Job: carry both rear wheel drives of a four-wheel indoor robot and rock with them, so that every wheel stays on the floor. Measure from the chassis centre, x right, y forward, in mm.

The hinge block sits on top with M4 screws at x ±10, y −48.9 and −63.9; its foot reaches forward to y −43.9. The hinge axis runs along y, 9 above the plate's top, and the plate rolls 8.2° each way. Two motor brackets have their feet below and rise past the plate's side edges, with the motors 1.5 above its top: M3 at x ±32.5 and ±56.5, y −77 and −109, with bends starting at x ±61.5. Wheels of 60 diameter stand at x ±98.75, y −93 and push up 31 N each. Two removable M3 transport posts stand at x ±65, y −132.

The fixed deck ahead has its edge at y −40 between x ±53, and at y −56.5 outside that. At the rear, stay under the top deck: 213 wide to y −134.5, then R300 curves to 82 wide at y −150. Keep it below 120 g. We build 2,000 a year.

The wheels push up far out to each side, so they bend this plate most across its width. In line with the hinge block's screws that is 31 × 89 = 2.8 N m over 94 mm of net length. At 2.5 mm thick it averages 28 MPa, so 6061-T6 is ample. It comes out near 92 g bare, where steel would be about 266 g.

Laser cutting suits the quantity and the mixed hole pattern, and powder coat finishes it.

The plate is a T with a tongue. The tongue is 100 mm wide and reaches y −43.5, so the whole foot of the hinge block is supported. It keeps 3 mm from the fixed deck at each side, of which rolling uses about 1.1 mm. Between the wheels the plate is 123 mm wide, which ends it where the bracket bends begin. Behind the wheels it widens to the deck outline and carries the transport posts. Slots and 3.2 mm holes there are for the buyer's own fittings.

The model, in build123d:

```python
"""Swing plate."""

from build123d import *

axle_y = 93
deck_t = 2.5
deck_length, deck_width = 300, 213
side_length, nose_width, bow_r = 269, 82, 300
corner_r, cutout_r = 0.5, 1.5
m3_hole, m4_hole, spare_hole, slot_w = 3.4, 4.5, 3.2, 3
post_x, post_ys = 65, (-132, -35.5, 53.5, 132)
corner_holes, corner_y = (82, 97), 130
end_slot_y, end_slots = 141.5, ((-40.5, 22.5), (0, 32), (40.5, 22.5))
motor_spare = (43, 86.5)
cutout_x, cutout_length = 61.5, 67                   # the edge clears the bend of a motor bracket
swing_gap = 3
notch_x = 53
tongue_y = -43.5
block_length = 25
block_holes = (20, 15)
pivot_length = 55
pivot_flange = (15, 1)
pivot_wall = 2
pivot_play = 0.2
spacer_length = pivot_length - (block_length - pivot_wall) - block_length - 2 * pivot_flange[1] - pivot_play
front_block_y = -25.5
rear_block_y = front_block_y - block_length - spacer_length - pivot_play / 2 - pivot_flange[1]
foot_holes_x = (32.5, 56.5)
foot_holes_y = 16


def both_sides(*points):
    return [(side * x, y) for x, y in points for side in (1, -1)]


def deck_outline():
    x, y = deck_width / 2, side_length / 2
    with BuildSketch() as outline:
        with BuildLine():
            Line((0, deck_length / 2), (nose_width / 2, deck_length / 2))
            RadiusArc((nose_width / 2, deck_length / 2), (x, y), bow_r)
            Line((x, y), (x, 0))
            mirror(about=Plane.XZ)
            mirror(about=Plane.YZ)
        make_face()
        fillet(outline.vertices().filter_by(lambda v: abs(v.X) > x - 1 and abs(v.Y) > 1), corner_r)
    return outline.sketch


def end_openings(end):
    """Slots and holes along the front (1) or rear (-1) end of a deck."""
    with BuildSketch() as openings:
        for x, length in end_slots:
            with Locations((x, end * end_slot_y)):
                SlotOverall(length, slot_w)
        with Locations(both_sides(*[(x, end * corner_y) for x in corner_holes])):
            Circle(spare_hole / 2)
        with Locations(both_sides((post_x, end * post_ys[-1]))):
            Circle(m3_hole / 2)
    return openings.sketch


def foot_points(y):
    return [(x, y + way * foot_holes_y) for x in foot_holes_x for way in (1, -1)]


def block_points(y):
    return both_sides(*[(block_holes[0] / 2, y + way * block_holes[1] / 2) for way in (1, -1)])


def axle_openings(end, block_y):
    """Holes for two motor brackets and one pivot block."""
    with BuildSketch() as openings:
        with Locations(both_sides(*foot_points(end * axle_y))):
            Circle(m3_hole / 2)
        with Locations(both_sides((motor_spare[0], end * motor_spare[1]))):
            Circle(spare_hole / 2)
        with Locations(block_points(block_y)):
            Circle(m4_hole / 2)
    return openings.sketch


shoulder_y, ear_y = -axle_y + cutout_length / 2, -axle_y - cutout_length / 2
with BuildPart() as plate:
    with BuildSketch() as plan:
        add(deck_outline())
        with Locations((0, ear_y)):
            Rectangle(2 * deck_width, deck_length, align=(Align.CENTER, Align.MIN), mode=Mode.SUBTRACT)
            Rectangle(2 * cutout_x, shoulder_y - ear_y, align=(Align.CENTER, Align.MIN))
            Rectangle(2 * (notch_x - swing_gap), tongue_y - ear_y, align=(Align.CENTER, Align.MIN))
        fillet(plan.vertices().filter_by(lambda v: v.Y > ear_y - 0.1), cutout_r)
        add([end_openings(-1), axle_openings(-1, rear_block_y)], mode=Mode.SUBTRACT)
    extrude(amount=deck_t)

result = plate.part
```
